To whet a cutter's blade the operator pushes a small stone against it with a fingertip. You are designing the rod that carries the stone.

Measure along the rod from the stone's working face, positive toward the blade. The stone is 18 mm across and 7 mm thick, with a 5 mm bore and a recess in its face 8 mm wide and 3.5 mm deep. It must spin freely and be replaceable. The rod slides in a 7.5 mm bore between −20 and −10. It travels up to 2.9 mm and is returned by a coil spring, 9.5 mm outside and 8.1 mm inside, that needs 13 mm behind the guide when at rest. At rest the rod must stop against the guide's blade-side end. A careless push may reach 50 N. Grit and oil are present. One per tool, 20,000 a year.

A stepped pin with a button on its end is a cold-heading job, and at 20,000 a year that wastes far less steel than turning from 12 mm bar. I use C10C, headed in two blows and nickel plated against rust.

The stem is 7.4 mm, which gives 0.1 mm of play in the guide and passes through the spring. The button is 12 mm across, so it holds the 9.5 mm spring and suits a fingertip. Its inner face is at −33, which gives the spring its 13 mm.

The stone sits on a 4.9 mm pin, against a shoulder at −7. The pin ends 0.4 mm above the recess's floor, so a washer and M3 screw tighten on the pin and leave the stone free to spin. The M3 thread is 7 mm deep.

A rolled groove, 6 mm in diameter, starts at −10 and takes a clip that stops the rod on the guide.

The part in FreeCAD (millimetres):

```python
"""Push rod."""

import FreeCAD as App
import Part
from FreeCAD import Vector

CLIP_SLOT = 0.75
STONE_H = 7
STONE_RECESS = 3.5
ROD_D, ROD_PIN_D, ROD_TAP, BUTTON_D, BUTTON_H = 7.4, 4.9, 7, 12, 3
GUIDE_TOP = -10
BUTTON_Z = -33
ROD_GROOVE_D, ROD_SHOULDER, ROD_TOP = 6, -STONE_H, -STONE_RECESS + 0.4


def turned(*corners):
    """A solid of revolution about z, from the (radius, z) corners of its half section."""
    points = [Vector(r, 0, z) for r, z in corners]
    section = Part.Face(Part.makePolygon(points + points[:1]))
    return section.revolve(Vector(0, 0, 0), Vector(0, 0, 1), 360)


PITCH = {2.5: 0.45, 3: 0.5, 4: 0.7}


def drilled_depth(d, depth):
    return round(depth + 2 * PITCH[d], 1)


def tapped(d, depth):
    """The hollow of a blind tapped hole that runs from the origin to -z."""
    core, drilled = (d - PITCH[d]) / 2, drilled_depth(d, depth)
    return turned((0, 0), (d / 2, 0), (d / 2, -depth), (core, -depth), (core, -drilled), (0, -drilled - 0.6 * core))


def rod_profile():
    """The push rod as headed, from the button to the stone's pin."""
    end, button, stem, pin = BUTTON_Z - BUTTON_H, BUTTON_D / 2, ROD_D / 2, ROD_PIN_D / 2
    return [(0, end), (button - 0.6, end), (button, end + 0.6), (button, BUTTON_Z - 0.3), (button - 0.3, BUTTON_Z), (stem + 0.3, BUTTON_Z), (stem, BUTTON_Z + 0.3),
            (stem, ROD_SHOULDER), (pin, ROD_SHOULDER), (pin, ROD_TOP), (0, ROD_TOP)]


groove = Part.makeCylinder(BUTTON_D / 2, CLIP_SLOT, Vector(0, 0, GUIDE_TOP)).cut(
    Part.makeCylinder(ROD_GROOVE_D / 2, CLIP_SLOT, Vector(0, 0, GUIDE_TOP))
)

rod = (
    turned(*rod_profile())
    .cut(groove)
    .cut(tapped(3, ROD_TAP).translated(Vector(0, 0, ROD_TOP)))
)

result = rod
Part.show(result)
```
